We need the driving pulley for a screw compressor: an 11 kW motor at 2,930 rpm has to turn the rotor at 4,220 rpm.

Datum: the motor shaft's shoulder, x outward.

- Belts: two of SPA section, 15 mm apart, running at x = 42.5 and 57.5. The rotor's pulley has a datum diameter of 125 mm.
- Shaft: 38 mm, 80 mm long, carrying a 2012 taper bush: 69.85 mm at its big end, 31.8 mm long, 8 degrees included. The big end faces outward. Two 7/16 BSW screws on a 66.7 mm circle draw it in; one in a third hole jacks it out.
- Room: the guard's back is at x = 7.5, and nothing wide may turn beyond x = 70. With the motor fully back, the guard's end leaves a radius of 97.5 mm.

Torque is 35.8 N·m running and 79 N·m at peak. The air is dusty, up to 40 °C outside the cabinet. Yearly need: 400.

The speeds set the size: 125 x 4,220 / 2,930 = 180 mm datum diameter. That makes 185.5 mm outside and leaves nearly 5 mm to the guard's end.

It is sand-cast grey iron, turned and balanced. The rim runs at 28.5 m/s, which stresses it by only 7,200 x 28.5² = 5.8 MPa, so steel is not needed.

- **Width 35 mm.** The grooves lie 15 mm apart and 10 mm from each face. The hub also covers the whole 31.8 mm bush.
- **Hub.** About 16 mm of iron surrounds the taper, because the bush wedges outward as it is drawn in.
- **Half holes.** The two for the drawing screws are threaded in the hub. The third is plain and blind, so the jacking screw has a floor to push on.
- **Web 13 mm.** Cast recesses on both sides take out iron between hub and rim, where it carries little. The rim keeps 8 mm under the grooves.

The part in CadQuery (millimetres):

```python
"""Motor pulley. Its outer face lies on z = 0, which is x = 67.5 from the shaft's shoulder; z points outward, like the brief's x."""

from math import radians, tan
import cadquery as cq

SIDES = (1, -1)
STOCK = 3
MOTOR_PULLEY_D = 180
PULLEY_W = 35
GROOVE_W, GROOVE_RIM, GROOVE_DEPTH, GROOVE_PITCH, GROOVE_ANGLE = 11, 2.75, 13.75, 15, 38  # SPA, ISO 4183
BUSH_2012 = (69.85, 31.8, 66.7, (11.11, 1.814))
PULLEY_WEB, HUB_CHAMFER, GROOVE_ZS = 13, 1.5, [(s * GROOVE_PITCH - PULLEY_W) / 2 for s in SIDES]


def turned(profile):
    """A profile of (radius, height), revolved about the z axis."""
    return cq.Workplane("XZ").polyline(profile).close().revolve(360, (0, 0, 0), (0, 1, 0))


def taper(big, length):
    """The profile of a taper bush or hub, 8 degrees included, big end on z = 0."""
    return [(0, 0), (0, -length), (big / 2 - length * tan(radians(4)), -length), (big / 2, 0)]


def half_holes(wheel, bush):
    """Two screws in the hub's threads draw the bush in; one in the third hole jacks it out."""
    *_, circle, thread = bush
    top = cq.Workplane("XY")
    return (
        wheel.copyWorkplane(top)
        .pushPoints([(s * circle / 2, 0) for s in SIDES])
        .cboreHole(round(thread[0] - thread[1], 1), thread[0], round(2 * thread[0] + 4))
        .copyWorkplane(top)
        .pushPoints([(0, circle / 2)])
        .hole(round(thread[0] + 0.4, 1), round(2 * thread[0] - 2))
    )


def groove_half(rise):
    """Half the width of an SPA groove, this far above its datum circle."""
    return GROOVE_W / 2 + rise * tan(radians(GROOVE_ANGLE / 2))


def pulley_recesses(wheel, datum_d, bush):
    """Both sides of the web, as cast."""
    hub_r, rim_r = bush[0] / 2 + 16, datum_d / 2 + GROOVE_RIM - GROOVE_DEPTH - 8
    for s in SIDES:
        face, web = s * (PULLEY_W / 2 + STOCK) - PULLEY_W / 2, (s * PULLEY_WEB - PULLEY_W) / 2
        recess = turned([(hub_r, face), (hub_r + 2, web), (rim_r - 2, web), (rim_r, face)])
        wheel = wheel.cut(recess.faces("<Z" if s > 0 else ">Z").edges().fillet(4))
    return wheel


datum_d = MOTOR_PULLEY_D
bush = BUSH_2012

r, floor = datum_d / 2, GROOVE_RIM - GROOVE_DEPTH
wheel = cq.Workplane("XY").circle(r + GROOVE_RIM).extrude(-PULLEY_W)
wheel = pulley_recesses(wheel, datum_d, bush)
for z in GROOVE_ZS:
    wheel = wheel.cut(turned([(r + rise, z + s * groove_half(rise)) for rise, s in ((floor, -1), (4, -1), (4, 1), (floor, 1))]))
*_, (small, z), big = taper(bush[0], PULLEY_W - HUB_CHAMFER)
wheel = wheel.cut(turned([(0, 0), (0, -PULLEY_W), (small + HUB_CHAMFER, -PULLEY_W), (small, z), big]))

result = half_holes(wheel, bush)
```
